Two steel columns carry a shopping robot's console. This part joins their tops, closes the console from below and holds its small devices.

Datum: u up the console's slope from its rear edge; y from the centreline, positive to the left as one looks up the slope.
- Column caps: 20 wide, M6 threads at u 44 and 120, y ±263.
- Console shell: 4.2 tapping screws from below at u 45 and 125, y ±235.
- Devices (u, y), each with two M3 screws set diagonally, the one at the greater y lower down the slope, pitch in u x y: barcode reader 47, −160 and card reader 47, 155 (22 x 58); hub 108, 0 (30 x 98); speaker 112, −125 (25 x 58); microphone 112, 125 (10 x 32). The last two need sound from below.
- Cables up to 7 thick rise at u 25, y 257 to 268.
- A 200 N pull on one handle must reach both columns.
- 10 a year.

Everything here sits on one plane, so a flat plate does all three jobs: 5 mm 6061-T6, cut by laser and powder-coated black, since its underside can be seen.

It spans 548 mm, 1 mm past the outside of each column, and is 134 mm deep. Two M6 screws in each cap, 76 mm apart, keep the joint from turning. A pull on one handle then twists the pair of columns as a frame and doesn't bend one alone. The shell's screws are only 28 mm inboard of the columns, so the pull takes a short way.

The thickness also allows M3 threads 5 mm long, so the devices need no nuts and can be changed from above.

The left rear corner is cut back to y 250 for u below 34, where the cables rise, and the right one to match. Seven 6.5 mm holes lie under the speaker and one under the microphone.

CAD program (CadQuery, mm):

```python
"""Console beam. Joins the two columns, closes the console from below and carries its electrics.
x is u, and z stands square to the slope; the plate's underside lies at z = 36."""

import math
import cadquery as cq

SIDES = (1, -1)  # left, right
CLEAR = {3: 3.4, 4: 4.5, 5: 5.5, 6: 6.6, 8: 9}  # clearance holes
COVER_WALL = 3
LEG_Y = 250
SOFFIT_W = 36
READER_Y = -160
CARD_Y = 155
EAR = 8
UNITS = {  # length, width
    "console hub": (90, 60),
    "barcode reader": (50, 44),
    "card reader": (50, 44),
    "speaker": (50, 50),
    "microphone": (24, 20)}
COLUMN_TUBE = (50, 20, 2)
BEAM_T = 5
COLUMN_Y = LEG_Y + COVER_WALL + COLUMN_TUBE[1] / 2
CAP_HOLES = (44, 120)
CONSOLE_SCREWS = [(u, 235) for u in (45, 125)]
BEAM_TOP = SOFFIT_W + BEAM_T
ON_BEAM = {  # unit centres; each unit's length runs along y
    "barcode reader": (47, READER_Y),
    "card reader": (47, CARD_Y), "console hub": (108, 0),
    "speaker": (112, -125), "microphone": (112, 125)}


def both_sides(half):
    """An outline from its left half."""
    return half + [(x, -y) for x, y in half[::-1]]


def ring_of(d, count, first=45):
    return [(d / 2 * math.cos(math.radians(first + k * 360 / count)), d / 2 * math.sin(math.radians(first + k * 360 / count))) for k in range(count)]


def ear_holes(name):
    length, width = UNITS[name]
    x, y = ON_BEAM[name]
    return [(x - side * width / 4, y + side * (length + EAR) / 2) for side in SIDES]


u, y = ON_BEAM["speaker"]
sound_holes = [(u, y), *[(u + a, y + b) for a, b in ring_of(26, 6)], ON_BEAM["microphone"]]

plate = (
    cq.Workplane("XY", origin=(0, 0, SOFFIT_W))
    .polyline(both_sides([(150, 222), (130, 274), (34, 274), (34, 250), (16, 250)]))
    .close()
    .extrude(BEAM_T)
)
# front corners, then the rear corners and notches
plate = plate.edges("|Z").edges(cq.selectors.BoxSelector((129, -275, SOFFIT_W), (151, 275, BEAM_TOP))).fillet(4)
plate = plate.edges("|Z").edges(cq.selectors.BoxSelector((15, -275, SOFFIT_W), (35, 275, BEAM_TOP))).fillet(3)

result = (
    plate.faces(">Z").workplane(origin=(0, 0, BEAM_TOP))
    .pushPoints([(u, side * COLUMN_Y) for u in CAP_HOLES for side in SIDES]).hole(CLEAR[6])
    .pushPoints([(u, side * y) for u, y in CONSOLE_SCREWS for side in SIDES]).hole(4.5)
    .pushPoints([p for name in ON_BEAM for p in ear_holes(name)]).hole(3)
    .pushPoints(sound_holes).hole(6.5)
)
```
